- Seat for a machine's bed on its welded stand; one lies along each side.
- Underneath: a row of steel tube, 50 mm wide with a 4 mm wall, 1,130 mm long. Welding leaves it uneven.
- On top, 15 mm higher: the machined front plate stands on the first 30 mm, and the bed, 20 mm thick, on the rest. Both seats must lie in one plane, or the bed twists when it is screwed down.
- Bed screws: M10 × 30 from above, on the centre line, at 100, 420, 740 and 1,090 mm from the front end. The tubes can't be reached from inside.
- Load: at most half of 830 kg and of 500 N on the table, 4.3 kN per side. The tool's thrust stays within the unit above.
- Dry workshop, 80 pieces a year.

Two things are missing on a welded tube frame: a flat face and enough metal for a thread. A 4 mm wall would give an M10 screw fewer than three turns. A solid bar on top supplies both.

The pad is S235 flat bar, 50 mm wide like the tubes and 1,130 mm long, so it runs over rail and posts and also reaches under the front plate. It is sawn and welded on first. Only then are both pads faced in one set-up on the finished stand, which removes the weld's distortion and puts them in one plane. Faced before welding, they would be pulled out of it again.

The finished thickness is 15 mm. Each screw leaves the bed with 10 mm of length, one diameter of thread, and ends 5 mm above the tube. The four M10 holes are tapped in the same set-up as the facing.

The part in build123d (millimetres):

```python
"""Bed pad."""

from functools import cache
from build123d import *

def grid(us, vs):
    return [(u, v) for u in us for v in vs]


def both(size):
    return -size, size


BASE_L = 1130
TUBE = 50
BODY_W = 660  # stand, hood, front plate and table
PAD_T = 15
STAND_V = (BODY_W - TUBE) / 2
BED_SCREWS = grid((-100, -420, -740, -1090), both(STAND_V))
ORIGIN = [(0, 0)]
CUT = Mode.SUBTRACT


def block(xs, ys, zs, mode=Mode.ADD):
    with Locations((min(xs), min(ys), min(zs))):
        Box(*(abs(b - a) for a, b in (xs, ys, zs)), align=Align.MIN, mode=mode)


def disc(d, z0, z1, at=ORIGIN, on=Plane.XY, mode=Mode.ADD):
    with Locations(*[on.location * Pos(u, v, (z0 + z1) / 2) for u, v in at]):
        Cylinder(d / 2, abs(z1 - z0), mode=mode)


def bore(d, z0, z1, at=ORIGIN, on=Plane.XY):
    disc(d, z0, z1, at, on, CUT)


@cache
def make_bed_pad():
    with BuildPart() as pad:
        block((-BASE_L, 0), both(TUBE / 2), (0, PAD_T))
        bore(10, 0, PAD_T, [(x, 0) for x, v in BED_SCREWS if v > 0])
    return pad.part


result = make_bed_pad()
```
